One end wall of a winch's rope drum, which also carries the drum's gear. Axial distances run from the face that touches the rope, away from the rope.

- Sits on a steel hub tube of 25 mm outside diameter and passes it the torque: 78 N m at the rated pull, 160 N m if the user forces the crank.
- Carries a gear ring of 44.5 mm inner radius, whose near face lies at 6 mm. Six 5 mm rivets hold it, on 51.5 mm radius.
- The rivets' tails, 8 mm across and 2.5 mm high, must stay clear of the rope.
- The pinion's teeth come within 61.7 mm of the drum's axis, starting at 5.8 mm.
- Slack rope stands up to 58 mm from the axis and must not spill over.
- A shaft shoulder passes 72 mm from the axis.
- Outdoors.
- 50,000 a year.

The gear has to stand off the rim, or the pinion would run into it. Spacers would do that, but a bead pressed into the disc does it with no extra piece.

The disc is 2.5 mm S355, which welds well to the hub. It is blanked, beaded and pierced. Its ring bead is 3.5 mm high, so the gear's seat lies 6 mm from the rope face while the rim ends at 2.5 mm, 3.3 mm clear of the pinion. The bead's hollow takes the 2.5 mm rivet tails and leaves 1 mm below the rope.

The bead is flat from about 46.7 to 56 mm radius, just enough for the 8 mm tails. Its sloping sides and 4 mm bend radii keep the sheet from tearing. The rim's 69.5 mm radius holds slack rope and still passes the shaft shoulder. The 25.2 mm bore slips over the hub for welding, and the six rivet holes are 5.2 mm.

The model, in OpenSCAD:

```openscad
/*
Gear flange. Its ring bead sets the gear off, so that the pinion clears the rim.

z = 0 is the middle of the flat sheet's thickness, so the rope face lies at z = -1.25; +z points away from the rope.
*/

$fn = 96;

rivets = 6;
rivet_r = 51.5;
rivet_phase = 7.5;
rivet_hole = 5.2;
hub_d = 25;
flange_t = 2.5;
gear_flange_r = 69.5;
bead_h = 3.5;
flange_bore = hub_d + 0.2;
gear_flange_line = [[flange_bore / 2, 0], [40, 0], [45, bead_h], [58, bead_h], [62, 0], [gear_flange_r, 0]];
gear_flange_bend = 4;

function heading(a, b) = atan2(b.y - a.y, b.x - a.x);
function along(angle) = [cos(angle), sin(angle)];
function left(angle) = [-sin(angle), cos(angle)];

// points of the rounded corner a-b-c, each with its heading
function bend(a, b, c, r) =
    let (
        start = heading(a, b),
        turn = heading(b, c) - start,
        setback = r * tan(abs(turn) / 2),
        signed_r = r * sign(turn),
        centre = b - setback * along(start) + signed_r * left(start),
        steps = ceil($fn * abs(turn) / 360)
    )
    [for (i = [0:steps])
        let (angle = start + turn * i / steps)
        [centre - signed_r * left(angle), angle]];

// The section of bent sheet about a centre line, with this inside radius.
module bent(line, thickness, radius) {
    last = len(line) - 1;
    path = [
        [line[0], heading(line[0], line[1])],
        for (i = [1:last - 1])
            each bend(line[i - 1], line[i], line[i + 1], radius + thickness / 2),
        [line[last], heading(line[last - 1], line[last])]
    ];

    // out along one side of the sheet, back along the other
    polygon([
        for (p = path) p[0] + left(p[1]) * thickness / 2,
        for (i = [len(path) - 1:-1:0]) path[i][0] - left(path[i][1]) * thickness / 2
    ]);
}

module dished(line, radius) {
    rotate_extrude($fn = 360)
        bent(line, flange_t, radius, $fn = 96);
}

module rivet_holes() {
    for (i = [0:rivets - 1])
        rotate(rivet_phase + i * 360 / rivets)
            translate([rivet_r, 0, 0])
                cylinder(d = rivet_hole, h = 2 * (bead_h + flange_t), center = true);
}

difference() {
    dished(gear_flange_line, gear_flange_bend);
    rivet_holes();
}
```
